- Drives the shaft of a combat robot's spinning bar, at half the speed of a 15-tooth sprocket on the motor.
- Chain: ANSI 35, pitch 9.525 mm, inner width 4.78 mm.
- Datum: a shoulder on the shaft that faces down, z = 0. It has a 0.8 mm fillet at its root.
- Below the shoulder the shaft is 38.02 mm in diameter. A key 10 mm wide and 8 mm high sits 5 mm deep, from z = −2 to −30, with round ends.
- The chain's middle plane is at z = −12.
- Steel keels stand 58 mm from the axis on both sides. A bearing block begins at z = −49.
- Torque: up to 60 N m, when a slipping clutch above limits it.
- Speed 2,470 rpm; dust and chips; low weight wanted.
- One needed each year.

Half the speed of 15 teeth calls for 30, which makes the sprocket 96 mm across and leaves 10 mm to each keel. At 60 N m the chain pulls with 60 / 0.0456 = 1.3 kN. Hard-anodised 7075 carries that, resists the dust and weighs a third of steel.

The key decides the length. It presses with 60 / 0.019 = 3.2 kN on a flank 3 mm high. The 4.3 mm toothed rim alone would see about 245 MPa. A 31 mm hub covers the whole key and brings this down to 58 MPa over its straight 18 mm. The hub is 52 mm in diameter, which leaves over 3 mm outside the keyway.

The upper end rests on the shoulder, with a 1 mm chamfer to clear the fillet, and that sets the chain's height. The 38 mm bore is a light press fit, and an M6 set screw holds the hub from below the teeth. The blank is turned from bar; then the teeth are milled, with tapered sides that lead the chain on.

The model, in build123d:

```python
"""Lower sprocket. The shaft's shoulder, the brief's z = 0, lies at z = -72 here; up is the same."""

import math
from build123d import *

LINK = 9.525
BUSH_D = 5.08
SEAT_R = 2.63
SPROCKET_T = 4.3
TAPER_T, TAPER_H = 1.2, 4.6  # both sides of each tooth lead the chain on
WEAPON_RUN = (30, 15, 16, 8, 35)


def tip_diameter(teeth):
    return round(LINK * (0.6 + 1 / math.tan(math.pi / teeth)) - 0.2, 1)


def toothed_rim(teeth, top):
    """The corners (diameter, z) of a sprocket's tapered rim, upward."""
    tip, low = tip_diameter(teeth), top - SPROCKET_T
    return (tip - 2 * TAPER_H, low), (tip, low + TAPER_T), (tip, top - TAPER_T), (tip - 2 * TAPER_H, top)


LOWER_KEY = (10, 28, 5, 38, -88)
LOWER_Z = -72
CHAIN_Z = -84
LOWER_HUB = -103
LOWER_SET_Z = -95
LOWER_SPROCKET = ((LOWER_KEY[3], LOWER_HUB, 0.5), (52, LOWER_HUB, 0.5), (52, CHAIN_Z - SPROCKET_T / 2), *toothed_rim(WEAPON_RUN[0], CHAIN_Z + SPROCKET_T / 2),
                  (52, CHAIN_Z + SPROCKET_T / 2), (52, LOWER_Z, 0.5), (LOWER_KEY[3], LOWER_Z, 1))
STAND = (Align.CENTER, Align.CENTER, Align.MIN)


def polar(r, degrees):
    return r * math.cos(math.radians(degrees)), r * math.sin(math.radians(degrees))


def circle_of(pcd, start, count=4):
    return [polar(pcd / 2, start + 360 / count * k) for k in range(count)]


def hole_ring(holes):
    """Places for (pitch circle, diameter, count), with none on +x where the keyway is."""
    return circle_of(holes[0], 180 / holes[2], holes[2])


def at(origin, way, x=None):
    return Location(Plane(origin, x_dir=x, z_dir=way))


def outline(corners):
    """A face through corners (x, y), or (x, y, radius) where they are rounded."""
    with BuildSketch(mode=Mode.PRIVATE) as face:
        Polygon(*[c[:2] for c in corners], align=None)
        for x, y, *radius in corners:
            if radius:
                fillet(face.vertices().sort_by_distance((x, y, 0))[0], radius[0])
    return face.sketch


def half_section(profile):
    """(radius, z) round a turned piece whose corners are (diameter, z), or (diameter, z, chamfer)."""
    points, out = [Vector(c[0] / 2, c[1]) for c in profile], []
    for k, corner in enumerate(profile):
        if len(corner) > 2:
            out += [points[k] + (points[j % len(points)] - points[k]).normalized() * corner[2] for j in (k - 1, k + 1)]
        else:
            out.append(points[k])
    return [(p.X, p.Y) for p in out]


def lathe_face(profile):
    return Plane.XZ * outline(half_section(profile))


def pitch_radius(teeth):
    return LINK / 2 / math.sin(math.pi / teeth)


def sprocket_face(teeth):
    """ISO 606 teeth for the ANSI 35 chain, midway between the least and the greatest gap, with a seat on +x."""
    step, tip, seat = 360 / teeth, tip_diameter(teeth) / 2, Vector(pitch_radius(teeth), 0)
    seating, flank = 130 - 90 / teeth, BUSH_D * (0.06 * (teeth + 2) + 0.004 * (teeth ** 2 + 180))
    foot, centre = (seat + Vector(polar(r, 180 - seating / 2)) for r in (SEAT_R, SEAT_R + flank))
    apart = math.acos((tip ** 2 + centre.length ** 2 - flank ** 2) / (2 * tip * centre.length))
    top = Vector(polar(tip, math.degrees(math.atan2(centre.Y, centre.X) - apart)))
    middle = centre + ((foot + top) / 2 - centre).normalized() * flank
    flip = lambda p: Vector(p.X, -p.Y)
    edges = [Edge.make_three_point_arc(flip(top), flip(middle), flip(foot)), Edge.make_three_point_arc(flip(foot), (seat.X - SEAT_R, 0), foot),
             Edge.make_three_point_arc(foot, middle, top), Edge.make_three_point_arc(top, polar(tip, step / 2), flip(top).rotate(Axis.Z, step))]
    return Face(Wire([edge.rotate(Axis.Z, k * step) for k in range(teeth) for edge in edges]))


def tooth_gaps(face, z):
    """What is cut from a blank to leave that toothed face, at height z."""
    return Pos(0, 0, z) * (Face(Wire.make_circle(face.bounding_box().max.X + 10)) - face)


def key_height(key):
    """Square up to 8 wide; the 10 wide key is 8 high."""
    return min(key[0], 8)


def keyway_depth(key):
    """From the axis to the floor of the hub's keyway."""
    return key[3] / 2 - key[2] + key_height(key) + 0.2


def hub_keyway(key):
    return outline(((0, -key[0] / 2), (keyway_depth(key), -key[0] / 2), (keyway_depth(key), key[0] / 2), (0, key[0] / 2)))


def radial(r, z):
    """A place on +y that looks outward: for a set screw or pin."""
    return at((0, r, z), (0, 1, 0))


profile = LOWER_SPROCKET
teeth = sprocket_face(WEAPON_RUN[0])
key = LOWER_KEY
set_screw = (6, LOWER_SET_Z)
holes = None

low, high = min(c[1] for c in profile), max(c[1] for c in profile)
with BuildPart() as wheel:
    revolve(lathe_face(profile), Axis.Z)
    extrude(tooth_gaps(teeth, low), high - low, dir=(0, 0, 1), mode=Mode.SUBTRACT)
    extrude(Pos(0, 0, low) * hub_keyway(key), high - low, mode=Mode.SUBTRACT)
    if set_screw:
        with Locations(radial(0, set_screw[1])):
            Cylinder(set_screw[0] / 2, 50, align=STAND, mode=Mode.SUBTRACT)
    if holes:
        with Locations(*[(x, y, high) for x, y in hole_ring(holes)]):
            Hole(holes[1] / 2)

result = wheel.part
```
